Gas-tightness of a small hand valve depends on two soft halves squeezed round a ball. This is the upper half, which also seals the stem. The ball's centre is the datum, with z up the stem.

- Ball 6.5 diameter, stem 4 diameter, turning through 180 degrees by hand.
- Pocket in the body: 9 diameter.
- The lower half meets this one at z 0.
- A flat gland, 8.9 outside and 4.1 in bore, presses down at z 5 with 210 N.
- Two fixed 3 mm tubes lie along x at z 0, one on each side. They end 3.4 from the centre and are available to hold the seat against rotation.
- Seals 1 bar to vacuum without grease, in air, oxygen, nitrogen or argon at room temperature.
- Quantity: 400 a year.

Ungreased sealing in oxygen with low friction points to PTFE. The piece is turned from rod, and its cross groove is milled.

It fills the pocket: 9 mm across and 5 high. The hollow is 6.46 mm for a 6.5 mm ball and the bore 3.96 mm for a 4 mm stem, so both start with a light grip. The bore holds the stem over about 2.4 mm above the hollow.

The gland's 210 N acts on the ring between pocket and stem, π/4 × (9² - 4²) = 51 mm². That is 4 MPa, far above the 0.1 MPa to be sealed, and it keeps the PTFE against the ball as it wears.

Friction would carry a plain ring round with the ball. A half-round groove, 3 mm wide along x in the lower face, sits over the two fixed tubes and keys the seat. The upper outside edge has a 0.6 mm chamfer.

The part in CadQuery (millimetres):

```python
"""Ball seat."""

import cadquery as cq

BALL_D = 6.5
STEM_D = 4
SEAT_D = 9
SEAT_H = 5
SEAT_EDGE = 0.6
SEAT_GRIP = 0.04
SEAT_HOLLOW, SEAT_BORE = BALL_D - SEAT_GRIP, STEM_D - SEAT_GRIP
LINER_D = 3
bore = SEAT_BORE

hollow = cq.Workplane("XY").sphere(SEAT_HOLLOW / 2).rotate((0, 0, 0), (0, 0, 1), 90)
liner = (
    cq.Workplane("XY")
    .cylinder(2 * SEAT_D, LINER_D / 2)
    .rotate((0, 0, 0), (0, 1, 0), 90)
)

seat = (
    cq.Workplane("XY")
    .circle(SEAT_D / 2)
    .extrude(SEAT_H)
    .edges(">Z")
    .chamfer(SEAT_EDGE)
    .cut(hollow)
    .faces(">Z")
    .workplane()
    .hole(bore)
    .cut(liner)
)

result = seat
```
